One air line has to feed three users on the back of a machine plate. This part splits it.

- Datum: the centre of a 4.5 mm hole in the plate, which is 8 mm thick. Seen from the front, a 3.2 mm hole lies 4.5 mm left and 4 mm above it.
- Inlet from the top: a G1/8 elbow with a 6 mm thread and a 15 mm body. Its tube leaves to the left, and it must stay clear of the plate.
- Three M5 outlets facing away from the plate. Two take elbows 10.5 mm wide, and the middle one a regulator 12 mm across flats.
- Room: a clamp bar starts 31 mm to the left, a valve coil 15 mm to the right.
- 5 to 6 bar; pulling on the tubes must not turn the part.
- 200 a year.

Flat bar of 16 x 30 mm, cut 56 mm long, needs only drilling and tapping from three sides. 6061 is light and easily holds 6 bar: with 3.6 mm beside the bore the hoop stress is 0.6 x 8.8 / 7.2 = 0.7 MPa.

One 8.8 mm bore runs 50 mm down from the top, with the G1/8 thread in its mouth. Its axis is 20 mm behind the plate, so the elbow, 7.5 mm in radius, stays clear with its tube to the side. The three M5 outlets meet it from the rear face at 14, 30 and 46 mm below the top. That 16 mm pitch leaves room for the regulator between two elbows.

A single M4 thread in the front face takes a screw through the plate. A 3 mm dowel beside it, in a reamed seat, stops the block from turning. The thread's hole ends 4.5 mm short of the air bore, so it can't leak.

The model, in build123d:

```python
"""Distributor. Splits the air three ways; origin at the top of the face on the plate"""

from build123d import *

PITCH = {3: 0.5, 4: 0.7, 5: 0.8, 6: 1.0}
G18_D = 9.73
G18_DRILL = 8.8
PORT_M = 5
RUN_OUT = 3  # pitches of tap drill under a blind thread
PRESS = 0.02  # a dowel's seat is reamed so much under size, and has a flat floor that the dowel is pressed to
SMALL_LEAD = 0.3
DOWEL_D = 3
DOWEL_SEAT = 6.5
FEED_X, FEED_W, FEED_DEPTH, FEED_TOP, FEED_H = 39, 16, 30, 263, 56  # distributor
FEED_BORE_Y, FEED_BORE_DEEP, FEED_THREAD = 20, 50, 8
FEED_OUTLETS = [14, 30, 46]
FEED_SCREW_AT, FEED_DOWEL_AT, FEED_SCREW_THREAD = (FEED_X, 250.5), (34.5, 254.5), 9
DOWN = (Align.CENTER, Align.CENTER, Align.MAX)
TO_FRONT = (90, 0, 0)
TO_REAR = (-90, 0, 0)


def hole(d, depth, lead=0):
    Cylinder(d / 2, depth, align=DOWN, mode=Mode.SUBTRACT)
    if lead:
        countersink(d, d + 2 * lead)


def countersink(d, mouth):
    Cone(d / 2, mouth / 2, (mouth - d) / 2, align=DOWN, mode=Mode.SUBTRACT)


def tap_drill(m):
    return round(m - PITCH[m], 2)


def drill_depth(m, thread):
    return thread + RUN_OUT * PITCH[m]


def tapped(m, thread, drilled=None):
    hole(m, thread)
    hole(tap_drill(m), drilled or drill_depth(m, thread))


def on(turn, *points):
    """Locations at the points, on a face that looks the way of turn."""
    return Locations(*[Location(point, turn) for point in points])


local = lambda at: (at[0] - FEED_X, 0, at[1] - FEED_TOP)
with BuildPart() as block:
    Box(FEED_W, FEED_DEPTH, FEED_H, align=(Align.CENTER, Align.MIN, Align.MAX))
    with Locations((0, FEED_BORE_Y, 0)):
        hole(G18_D, FEED_THREAD)  # G1/8
        hole(G18_DRILL, FEED_BORE_DEEP)
    with on(TO_REAR, *[(0, FEED_DEPTH, -drop) for drop in FEED_OUTLETS]):
        hole(PORT_M, FEED_DEPTH - FEED_BORE_Y)  # M5
    with on(TO_FRONT, local(FEED_SCREW_AT)):
        tapped(4, FEED_SCREW_THREAD)
    with on(TO_FRONT, local(FEED_DOWEL_AT)):
        hole(DOWEL_D - PRESS, DOWEL_SEAT, SMALL_LEAD)

result = block.part
```
